- Keeps both legs of a toy robot in its front body shell, and carries the rocker that links them.
- Datum: middle of the hip axis; x sideways, y up, z forward.
- Each leg, at x ±41, turns ±10° on two 3 mm pins, 16 mm long, at y 0, z 0 and y 6, z 13. The pins lie in shell slots that open rearwards, in ribs 6.4 to 7.9 mm either side of the leg.
- A 4.6 mm ball on each leg at z -10 moves 1.7 mm up and down.
- Rocker: 3 mm thick, from z -11.5 to -8.5, with a 5.7 mm bore at x 0, y 0. The balls load its pivot with 4.3 N downwards, and about 18 N if a child holds the body while it drives.
- Shell bosses, 5.5 mm, for 2.6 mm screws: at x ±27, y 0, ending at z 5.8.
- Rear shell: ribs at x ±47.4 to ±48.9, up to y 5.5, ending at z -7.3.
- 100,000 a year; drops must not free a pin.

Four pins need shutting in and the rocker needs a pivot in the same place, so a single ABS bridge does both, fitted from behind with two screws.

It is a plate 98.4 mm wide and 1.8 mm thick, stiffened by low ribs. In a drop its ends lean on the rear shell's ribs, 0.2 mm behind them. Opposite each slotted rib of the front shell stands a fork whose end is hollowed to close the lower pin's seat. From it a finger runs 11.45 mm ahead of the hip axis and holds the upper pin at the bottom of its deeper slot. Windows of 6 x 7.6 mm let the balls through on assembly and leave room for their arms to swing.

The rocker turns on a 5.5 mm boss at the back. The boss is 3.15 mm long for a 3 mm rocker, so a screw and washer can be tightened hard without clamping it. Two towers reach forward and their sockets fit over the shell's bosses, which sets the yoke's position before the screws go in. All of it draws along z, so injection moulding needs no slides.

The part in build123d (millimetres):

```python
"""Hip yoke. Screwed to the front shell, it shuts both legs in and carries the rocker.

X is sideways, Y up and Z forward. The origin lies 23 mm above the middle of the hip axis, which is at Y = -23."""

import math
from build123d import *

WALL = 1.8
RIB = 1.3
DRAFT = 1
RIB_DRAFT = 0.6
LIP = 1.2
PLAY = 0.2
DEEP = 60  # further than any cut has to reach
PILOT = 2.15
CLEAR = 2.9
BOSS = 5.5
WELL, TOWER, SEAT = 5.6, 8.2, 1.6  # a screw's well, the tube round it and the floor under its head
TORSO_Z = 100
TORSO_JOINT = 7
LEG_X = 41
HIP_Z = 77
LINK_AHEAD, LINK_ABOVE = 13, 6
LEG_PIN = 3
HIP_PIN = 16
PIN_PLAY = 0.1
HIP_FORK = (6.4, 7.9)
YOKE_Z, YOKE_EDGES, YOKE_SCREW_X = -5.3, (-6.7, 5.5, 9.5), 27  # the yoke closes the hip pins' seats; its edges lie below and above the hip axis
BALL_ARM = 10
BALL_D = 4.6
ROCKER_THICK = 3
ROCKER_HUB = 10
ROCKER_PLAY = 0.1


def grade(degrees):
    return math.tan(math.radians(degrees))


def whole(half):
    """A symmetric outline from its right half, which runs from the bottom to the top."""
    return half + [(-x, y) for x, y in reversed(half) if x]


def rect(x0, x1, y0, y1):
    (x0, x1), (y0, y1) = sorted((x0, x1)), sorted((y0, y1))
    return [(x0, y0), (x1, y0), (x1, y1), (x0, y1)]


def turned(outline, angle, at=(0, 0)):
    c, s = math.cos(math.radians(angle)), math.sin(math.radians(angle))
    return [(at[0] + x * c - y * s, at[1] + x * s + y * c) for x, y in outline]


def shrunk(outline, by):
    """A polygon with each side moved inward."""
    points = [Vector(p) for p in outline]
    inward = [Vector(0, 0, 1).cross(b - a).normalized() for a, b in zip(points, points[1:] + points[:1])]
    return [p + (a + b) * (by / (1 + a.dot(b))) for p, a, b in zip(points, inward[-1:] + inward[:-1], inward)]


def stations(outline, by, count=40):
    """Evenly spaced points on the smooth curve through an outline, moved inward."""
    curve = Edge.make_spline([Vector(p) for p in outline], periodic=True)
    return [curve.position_at(k / count) + Vector(0, 0, 1).cross(curve.tangent_at(k / count)) * by for k in range(count)]


def hoop(points, z):
    return Wire([Edge.make_spline([p + Vector(0, 0, z) for p in points], periodic=True, parameters=list(range(len(points) + 1)))])


def tapered(outline, z0, z1, r=0, inset=0, draft=DRAFT, smooth=False):
    """A prism that has the outline at z0, corners of radius r, and narrows toward z1 by the draft."""
    ends = [(z0, inset), (z1, inset + abs(z1 - z0) * grade(draft))]
    if smooth:
        return Solid.make_loft([hoop(stations(outline[2:] + outline[:2], by), z) for z, by in ends], ruled=True)
    foot, top = ([Vector(p.X, p.Y, z) for p in shrunk(outline, by)] for z, by in ends)
    sides = [(foot[k - 1], foot[k], top[k], top[k - 1]) for k in range(len(outline))]
    prism = Solid(Shell([Face(Wire.make_polygon(corners)) for corners in (foot, top, *sides)])).fix()
    return prism.fillet(r, [e for e in prism.edges() if abs(e.center().Z - (z0 + z1) / 2) < 0.01]) if r else prism


def cone(at, d, z0, z1, draft=RIB_DRAFT):
    """A round pin of diameter d at z0 that narrows toward z1 by the draft."""
    plane, high = Plane((*at, z0), x_dir=(1, 0, 0), z_dir=(0, 0, z1 - z0)), abs(z1 - z0)
    return Solid.make_cone(d / 2, d / 2 - high * grade(draft), high, plane) if draft else Solid.make_cylinder(d / 2, high, plane)


def block(outline, z0, z1, mode=Mode.ADD, **shape):
    add(tapered(outline, z0, z1, **shape), mode=mode)


def posts(places, d, z0, z1, draft=RIB_DRAFT, mode=Mode.ADD):
    add([cone(at, d, z0, z1, draft) for at in places], mode=mode)


def holes(places, d, z0, z1, draft=0):
    posts(places, d, z0, z1, draft, Mode.SUBTRACT)


def wells(places, z, way=-1):
    """The wells of screws that come from that way and clamp a tower's end at z."""
    return [cone(at, WELL, z + way * SEAT, z + way * DEEP, -RIB_DRAFT) for at in places]


def screw_wells(places, z, way=-1):
    add(wells(places, z, way), mode=Mode.SUBTRACT)
    holes(places, CLEAR, z - way, z + way * (SEAT + 1))


def sockets(places, z=0):
    holes(places, BOSS + PLAY, z - LIP, z + 1, -DRAFT)
    screw_wells(places, z - LIP)


def half_seat(at, angle, d, u0, u1, side, z=0):
    """A notch, open on one side, for a round piece whose axis lies at height z, from u0 to u1 along that axis."""
    plane = Plane((*at, z), x_dir=(0, 0, side), z_dir=(*turned([(1, 0)], angle)[0], 0)).offset(u0)
    arch = Edge.make_three_point_arc((0, -d / 2), (d / 2, 0), (0, d / 2))
    mouth = Wire.make_polygon([(0, d / 2), (-3 - z, d / 2 + 0.2), (-3 - z, -d / 2 - 0.2), (0, -d / 2)], close=False)
    return Solid.extrude(plane * Face(Wire([arch, *mouth.edges()])), plane.z_dir * (u1 - u0))


HIP_Y = HIP_Z - TORSO_Z
YOKE_SCREWS = [(s * YOKE_SCREW_X, HIP_Y) for s in (1, -1)]
HIP_RIBS = [(s * (LEG_X + k * HIP_FORK[0]), s * (LEG_X + k * HIP_FORK[1])) for s in (1, -1) for k in (1, -1)]


def pin_seats(above, ahead, side):
    return [half_seat((s * LEG_X, HIP_Y + above), 0, LEG_PIN + PIN_PLAY, -HIP_PIN / 2 - 0.5, HIP_PIN / 2 + 0.5, side, ahead) for s in (1, -1)]


ROCKER_Z = -BALL_ARM - ROCKER_THICK / 2  # its rear face

(low, waist, top), back, pivot = (HIP_Y + y for y in YOKE_EDGES), YOKE_Z - WALL, [(0, HIP_Y)]
inner, outer, face = LEG_X - HIP_FORK[1], LEG_X + HIP_FORK[1], ROCKER_Z + ROCKER_THICK + ROCKER_PLAY / 2
with BuildPart() as yoke:
    block(whole([(outer + 0.3, low), (outer + 0.3, top), (inner - 1, top), (inner - 5, waist)]), back, YOKE_Z, r=0.5)
    for x in HIP_RIBS:
        block(rect(*x, low + 0.3, top - 0.3), YOKE_Z, -LIP - 0.1, draft=RIB_DRAFT)
        finger = rect(*x, HIP_Y + LINK_ABOVE - 1.4, HIP_Y + LINK_ABOVE + 1.4)  # keeps the upper pin at the bottom of its slot
        block(finger, -LIP - 0.1, LINK_AHEAD - (LEG_PIN + PIN_PLAY) / 2, inset=0.06, draft=RIB_DRAFT)
    add(pin_seats(0, 0, -1), mode=Mode.SUBTRACT)
    block(rect(-inner - 0.5, inner + 0.5, low + 0.5, low + 0.5 + RIB), YOKE_Z, YOKE_Z + 3, draft=RIB_DRAFT)
    posts(YOKE_SCREWS, TOWER, TORSO_JOINT, YOKE_Z, -RIB_DRAFT)
    for s in (1, -1):
        block(rect(s * (YOKE_SCREW_X + WELL / 2 + 0.5), s * (inner + 0.5), HIP_Y + 2, HIP_Y + 2 + RIB), YOKE_Z, YOKE_Z + 3, draft=RIB_DRAFT)
        block(rect(s * inner, s * (inner + RIB), HIP_Y - 4, HIP_Y + 4), back, face + ROCKER_PLAY)  # steadies the rocker's arm
        block(rect(s * LEG_X - BALL_D / 2 - 0.7, s * LEG_X + BALL_D / 2 + 0.7, HIP_Y - 3.8, HIP_Y + 3.8), back, YOKE_Z, r=1, draft=0, mode=Mode.SUBTRACT)
    sockets(YOKE_SCREWS, TORSO_JOINT)
    posts(pivot, ROCKER_HUB - 2, back, face, DRAFT)
    posts(pivot, BOSS, ROCKER_Z - ROCKER_PLAY, face, -RIB_DRAFT)
    posts(pivot, BOSS, YOKE_Z, YOKE_Z + 2)
    holes(pivot, PILOT, ROCKER_Z - ROCKER_PLAY, YOKE_Z + 2, RIB_DRAFT)

result = yoke.part
```
